A car door lock needs its fixed outer body, 100,000 a year; distances run from the lock's visible face. The handle takes a 17.5 mm body with two opposite keys, 4.1 mm wide and 9.5 mm from the axis, a seat at 18.8 mm inside a 25 mm circle, and a wire clip on flats 15.8 mm apart from 12.7 to 15.3 mm. Inside turns a 12 mm plug, tapering 0.1 degree a side, from 6.5 mm to a lever at 26 mm; its 5.6 mm wide wafers (8.8 to 20.4 mm) move out to 7.6 mm from the axis on both sides, and its opposite lugs, 4.8 and 3.8 mm wide and 6.9 mm in radius, which run back to the lever from 21.5 and 23 mm, must stop at 45 degrees under 1 N m. A return spring of three turns of 1 mm wire, 17.8 mm inside, surrounds the rear end from 21.7 mm, with legs 4.8 mm apart, bent on 1.5 mm inside radii, beside the wider lug; rain must drain.

Reaming 100,000 bores a year is worth avoiding, so the housing is a zinc die casting, passivated, with its bore cast to size. It is 12.14 mm at the mouth and tapers with the plug, which keeps 0.14 mm of play all along.

Two grooves, 6.4 mm wide and 7.8 mm in radius, take the wafers and leave 0.95 mm of wall. The lugs pass through ways 5.4 and 4.4 mm wide, so the plug enters only one way round. Shoulders at the narrow lug end the turn at 45 degrees.

Behind the 22.4 mm flange, a 16.5 mm boss carries the return spring. Wound up by 45 degrees, the coil shrinks to about 17.1 mm inside and still clears it. A 4.8 mm finger holds the legs, its flanks rounded by 1.5 mm to follow their bends.

Ramps in front of the flats lift the wire clip as the lock is pushed in. Two drains open one groove at the bottom.

CAD program (CadQuery, mm):

```python
"""Housing. z is the depth behind the lock's visible face; in the door, -x points down."""

import math
import cadquery as cq

TURN = 45  # to lock or to unlock
DRAFT, CORE_DRAFT, FIT_DRAFT = 1, 0.6, 0.1  # the last for the bore, which runs as cast
END_PLAY, BORE_PLAY = 0.1, 0.14  # the last on the diameter, all along the barrel
NOSE_L = 6.5
PLUG_D = 12
LUG_W = 4.8
STOP_W = 3.8
LUG_R = 6.9
LUG_PLAY = 0.3
LEVER_Z = 26
FRONT, BODY_D, BORE = NOSE_L + 0.05, 17.5, PLUG_D + BORE_PLAY
FLANGE_Z, FLANGE_END, FLANGE_D, CAST_R = 18.8, 20.3, 22.4, 0.4
STEP_D, STEP_END = 19.6, 20.9
BOSS_D, BOSS_END, POST_END = 16.5, 22.3, LEVER_Z - END_PLAY
GROOVE_W, GROOVE_R = 6.4, 7.8
RIB_W, RIB_TOP, RAMP_Z, FLAT_Z, FLAT_Y, RIB_Z = 4.1, 9.5, 9.3, 12.7, 7.9, 15.3
PANEL_W, PANEL_L, PANEL_Z, PANEL_DEPTH = 2.6, 3.2, 17.5, 0.2
DRAIN_X, DRAIN_Y, DRAIN_L, DRAINS = -7, 0.5, 2.4, (11.8, 16.5)
CENTRE_R = 9.4
CENTRE_WIRE = 1
CENTRE_Z = 22.2
CENTRE_BEND = 2


def at(z):
    return cq.Workplane("XY", origin=(0, 0, z))


def lug(width, radius):
    """The outline of a lug of the plug, or of its way through the housing."""
    return (
        cq.Sketch()
        .circle(radius)
        .push([(PLUG_D / 2, 0)])
        .rect(PLUG_D, width, mode="i")
        .reset()
        .clean()
    )


def lug_sweep(half_width):
    """The wedge that a lug pointing along x sweeps on its turn either way."""
    turn = math.radians(TURN)
    apex = -half_width / math.sin(turn)
    x, y = apex + FLANGE_D * math.cos(turn), FLANGE_D * math.sin(turn)
    return [(apex, 0), (x, -y), (x, y)]


def housing_bore():
    """The bore, which has its size at the mouth, and the two wafer grooves."""
    room = at(FRONT).circle(BORE / 2).extrude(POST_END - FRONT, taper=FIT_DRAFT)
    groove = cq.Sketch().circle(GROOVE_R).rect(BODY_D, GROOVE_W, mode="i").clean()
    room = room.union(at(FRONT).placeSketch(groove).extrude(STEP_END - FRONT, taper=CORE_DRAFT))
    # The lugs' ways are unequal, so the plug goes in only one way round
    for width, side in ((LUG_W, 0), (STOP_W, 180)):
        way = (
            at(STEP_END - 1)
            .placeSketch(lug(width + 2 * LUG_PLAY, LUG_R + LUG_PLAY))
            .extrude(POST_END - STEP_END + 1, taper=CORE_DRAFT)
            .rotate((0, 0, 0), (0, 0, 1), side)
        )
        room = room.union(way)
    return room


section = (
    cq.Sketch()
    .polygon([
        (0, FRONT), (BODY_D / 2, FRONT), (BODY_D / 2, FLANGE_Z - 0.2), (FLANGE_D / 2, FLANGE_Z), (FLANGE_D / 2, FLANGE_END),
        (STEP_D / 2, FLANGE_END), (STEP_D / 2 - CAST_R, STEP_END), (BOSS_D / 2, STEP_END), (BOSS_D / 2 - 0.1, POST_END), (0, POST_END),
        (0, FRONT),
    ])
    .vertices("not (<X or >Y)")
    .fillet(CAST_R)
    .reset()
)
housing = cq.Workplane("XZ").placeSketch(section).revolve(360, (0, 0, 0), (0, 1, 0))

# The door's wire clip lies on two flats, behind two ramps
housing = housing.cut(
    cq.Workplane("YZ")
    .polyline([(FLAT_Y, FLAT_Z), (FLANGE_D, FLAT_Z), (FLANGE_D, STEP_END), (RIB_TOP, STEP_END), (RIB_TOP, FLANGE_Z), (FLAT_Y, FLANGE_Z - 0.1)])
    .close()
    .extrude(FLANGE_D, both=True)
)
housing = housing.cut(
    cq.Workplane("YZ")
    .moveTo(-FLAT_Y - RIB_W / 2, (FLAT_Z + RIB_Z) / 2)
    .rect(RIB_W, RIB_Z - FLAT_Z)
    .extrude(FLANGE_D, both=True)
)
ramps = (
    cq.Workplane("YZ")
    .polyline([(FLAT_Y, RAMP_Z), (BODY_D / 2 - 0.3, RAMP_Z), (RIB_TOP, FLAT_Z - 0.8), (RIB_TOP, FLAT_Z), (FLAT_Y, FLAT_Z)])
    .close()
    .extrude(RIB_W / 2, both=True)
    .mirror("XZ", union=True)
)
# The rib keys the housing in the handle and is the spring's seat
rib_end = CENTRE_Z - CENTRE_WIRE / 2
rib = (
    cq.Workplane("YZ")
    .moveTo((FLAT_Y + RIB_TOP) / 2, (RIB_Z + rib_end) / 2)
    .rect(RIB_TOP - FLAT_Y, rib_end - RIB_Z)
    .extrude(RIB_W / 2, both=True)
)
housing = housing.union(ramps).union(rib)
housing = housing.cut(cq.Workplane("XY", origin=(0, RIB_TOP, PANEL_Z)).box(PANEL_W, 2 * PANEL_DEPTH, PANEL_L))

# Drains, which break into a wafer groove
drain_depth = BODY_D / 3
drain_growth = 2 * drain_depth * math.tan(math.radians(2 * DRAFT))
housing = housing.cut(
    cq.Workplane("XZ", origin=(0, DRAIN_Y + drain_depth, 0))
    .pushPoints([(DRAIN_X - RIB_W / 2, z) for z in DRAINS])
    .rect(RIB_W + drain_growth, DRAIN_L + drain_growth)
    .extrude(drain_depth, taper=2 * DRAFT)
)

# Gap for the plug's stop lug: its ends are the stops
housing = housing.cut(
    at(BOSS_END)
    .polyline(lug_sweep(STOP_W / 2))
    .close()
    .extrude(POST_END - BOSS_END)
    .rotate((0, 0, 0), (0, 0, 1), 180)
)

# Gaps for the spring's legs, on both sides of the finger that holds them; its flanks follow their bends
gap_h = POST_END - STEP_END
gap_w = LUG_W / 2 + CENTRE_WIRE + 0.3
gaps = (
    at(STEP_END)
    .polyline(lug_sweep(gap_w))
    .close()
    .workplane(offset=gap_h)
    .polyline(lug_sweep(gap_w + gap_h * math.tan(math.radians(CORE_DRAFT))))
    .close()
    .loft(ruled=True)
)
finger = (
    cq.Workplane("XY", origin=(CENTRE_R - CENTRE_WIRE / 2 - BOSS_D / 4, 0, STEP_END))
    .placeSketch(cq.Sketch().rect(BOSS_D / 2, LUG_W).vertices().fillet(CENTRE_BEND - CENTRE_WIRE / 2).reset())
    .extrude(gap_h, taper=CORE_DRAFT)
)
housing = housing.cut(gaps.cut(finger))
housing = housing.cut(housing_bore())

result = housing
```
